- Job: the visible skin over the iron ballast of a floor lamp's foot.
- Datum: centre and top plane of the ballast, which is Ø316 × 28 mm. Its top is Ø286, bevelled over 5.5 mm. The floor is 32.5 mm below the datum.
- The skin hides the ballast's whole side but stays clear of the floor. The foot may be 380 mm across and 40 mm high.
- At the centre a Ø15.8 collar passes through. A Ø25 socket above clamps the skin to the ballast and brings 14.5 N·m of overturning.
- At the back a Ø5.6 flex leaves through a bought snap-in grip for a 10 mm hole. The grip reaches 7 mm inwards and takes a wall of up to 1.5 mm. The ballast's cord channel there is 20 mm wide and 18 mm high from its underside.
- Dry rooms, wiped clean; shoes knock it.
- 3,000 a year, with no money for large drawing tools.

A round shell at this volume can be spun over a mandrel, which avoids a drawing tool. I use 0.8 mm DC01 steel, powder coated. The ballast supports the flat top under the socket, so the sheet only has to pass the clamp force on.

The shell is Ø340 × 30 mm. Its rim ends 1.2 mm below the ballast and 3.3 mm above the floor. The 25 mm edge radius forms easily and clears the ballast's bevel. Between skirt and ballast 11 mm stays free, enough for the inner end of the cord grip.

The centre hole is Ø16.5, an easy fit over the collar. The Ø10 grip hole lies on the edge radius, 19.8 mm below the top, and is drilled at 12° so that it is square to the skin. The grip does not seat flat there: the skin curves away by 0.5 mm at the hole's upper and lower edges. The grip thus spans 1.3 mm instead of 0.8 mm, within its 1.5 mm, and leaves under 0.2 mm for the paint on both faces.

CAD program (CadQuery, mm):

```python
"""Base cover, drawn upside down: z = 0 is the outer face of its top, 0.8 mm above the ballast, z points to the floor and the back is at -Y."""

import cadquery as cq

BASE_D, COVER_H, COVER_EDGE = 340, 30, 25
SHEET = 0.8  # sheet thickness
COVER_HOLE = 16.5
GRIP_HOLE, GRIP_SLOPE = 10, 12  # cord grip at the back of the cover


def pan(d, height, edge, hole):
    return (
        cq.Workplane("XY")
        .circle(d / 2)
        .extrude(height)
        .edges("<Z")
        .fillet(edge)
        .faces(">Z")
        .shell(-SHEET)
        .faces("<Z")
        .workplane()
        .hole(hole)
    )


shell = pan(BASE_D, COVER_H, COVER_EDGE, COVER_HOLE)
grip_hole = (
    cq.Workplane("XY", origin=(0, COVER_EDGE - BASE_D / 2, COVER_EDGE))
    .transformed(rotate=(90 + GRIP_SLOPE, 0, 0))
    .workplane(offset=COVER_EDGE)
    .circle(GRIP_HOLE / 2)
    .extrude(3 * SHEET, both=True)
)

result = shell.cut(grip_hole)
```
